A hand lever in a public exhibit returns by the weight of the linkage on its tail and the spring of the pump that it works, which together outweigh the grip end by about 30 N m with the lever level, and it would hit its stop too hard if let go. A counterweight inside the grip end should leave 3 to 10 N m, so that the lever still rises by itself through its 40 degrees; the lever is a steel tube, 36 by 56 mm inside with 2 mm corner radii, whose open end lies 1,020 mm from the pivot. It must never rattle or shift, and one is needed a year.

About 25 N m is wanted, and mass works best far from the pivot, so the weight goes at the very end of the tube. A length of S235 flat bar, 35 × 50 × 200 mm, weighs 2.75 kg. Its middle sits 920 mm from the pivot, which gives 2.75 × 9.81 × 0.92 = 24.8 N m and leaves about 5 N m for the return.

That is with the lever level; toward either end of the swing the return grows to about 12 N m before friction, and it averages about 8 N m. Let go at the bottom, the lever then gains roughly 8 × 0.7 = 5.6 J from weight and spring, where without the bar it would gain about 22 J.

The 12 N m is over the 10 allowed, so as drawn the bar meets the need only near the middle of the swing. A heavier bar alone won't do, as it would leave under 3 N m with the lever level. The two upright plates that join the rocker to the link must be 80 mm wide at the foot instead of 160, which makes them 1.3 kg lighter together, and the bar 145 mm long, which gives 1.99 × 9.81 × 0.9475 = 18.5 N m. With the lever level, the plates then take 8.1 N m from the return and the shorter bar gives back 6.3, which leaves 5.2 - 8.1 + 6.3 = 3.4 N m; at the ends about 8 and 9.5 N m are left.

The bar slides in with 1 mm to spare across and 3 mm above and below, clear of the tube's corner radii. It must be bright-drawn, as hot-rolled bar may be 1 mm over size, and if the tube's inner seam lies on a 56 mm wall, it is filed down over the last 200 mm. Its outer end lies flush with the tube's, where a weld can reach it and stop any rattle. Steel welds to the lever directly, and the only work on the bar itself is two saw cuts.

CAD program (FreeCAD, mm):

```python
"""Balance weight. Its inner end is at the origin, 820 mm from the lever's pivot, and z points to the tube's open end."""

import FreeCAD as App
import Part
from FreeCAD import Vector


def flat(w, h):
    return {"type": "rect", "w": w, "h": h}


BALANCE, BALANCE_LENGTH = flat(35, 50), 200  # offsets most of the link and rocker, so the lever rises gently

result = Part.makeBox(BALANCE["w"], BALANCE["h"], BALANCE_LENGTH, Vector(-BALANCE["w"] / 2, -BALANCE["h"] / 2, 0))
Part.show(result)
```
